Each end of a generator skid needs a closing piece that ties the two side rails together and takes knocks from boots and pallet trucks. The rails are 320 mm high; measured from the skid's centre line, each rail end spans from 450 to 550 mm, and offers three M10 bolt holes at 505 mm, at heights of 46, 160 and 274 mm above the floor. The fuel tank's drain plug lies behind one of them, so the piece must come off with hand tools; 600 are needed a year, for indoor use.

A flat sheet 900 mm wide between the rails would drum and dent. I fold a 38 mm flange inward along top and bottom, which makes the middle about forty times stiffer against a push than the flat sheet alone. It is 4.76 mm S235, cut by laser, bent on the brake and powder coated.

The flanges stop 7 mm short of the rails. Beyond them the plate stays flat, as two full-height ears that lie against the rail ends and carry the six 11 mm holes. Where flange meets ear, a relief 7 mm wide and 16 mm long lets the bend end without tearing.

The lower flange runs 10 mm above the floor, so the folded edge doesn't rock on uneven concrete. The outer corners are rounded by 5 mm for shins and for the coat.

CAD program (OpenSCAD, mm):

```openscad
// End plate.

$fn = 96;

BEND_R = 6;  // inside bend radius for the 4.76 gauge
CLEAR = 11;  // clearance hole for M10
SIDES = [-1, 1];  // near, far
SKID_W = 1100;
SKID_H = 320;
RAIL_T = 4.76;
RAIL_FLANGE = 100;
WEB_Y = SKID_W / 2 - RAIL_FLANGE;
END_BOLT_Y = 505;
END_BOLT_Z = [46, 160, 274];
END_BOLTS = [for (s = SIDES, z = END_BOLT_Z) [s * END_BOLT_Y, z]];

flange = 38;
lift = 10;
relief = 16;
corner_r = 5;
end_gap = 7;  // between the folded flanges and the ears
eps = 0.01;

// Area enclosed by the bends, grown by r from their centres
module bend_outline(r) {
    outer_r = BEND_R + RAIL_T;
    offset(r = r)
        translate([outer_r, lift + outer_r])
            square([flange, SKID_H - lift - 2 * outer_r]);
}

// Section of folded sheet, x across and z up
module channel_section() {
    intersection() {
        difference() {
            bend_outline(BEND_R + RAIL_T);
            bend_outline(BEND_R);
        }
        translate([-1, 0])
            square([flange + 1, SKID_H + 1]);
    }
}

module folded_channel() {
    rotate([90, 0, 0])
        linear_extrude(2 * (WEB_Y - end_gap), center = true)
            channel_section();
}

// Flat web with full-height ears, y across and z up
module web_outline() {
    difference() {
        translate([-SKID_W / 2, 0])
            offset(r = corner_r) offset(delta = -corner_r)
                square([SKID_W, SKID_H]);

        // Bend reliefs
        translate([-WEB_Y, -eps])
            square([2 * WEB_Y, lift + relief + eps]);
        translate([-WEB_Y, SKID_H - relief])
            square([2 * WEB_Y, relief + eps]);

        for (p = END_BOLTS)
            translate(p) circle(d = CLEAR);
    }
}

module plate() {
    union() {
        folded_channel();
        rotate([90, 0, 90])
            linear_extrude(RAIL_T)
                web_outline();
    }
}

plate();
```
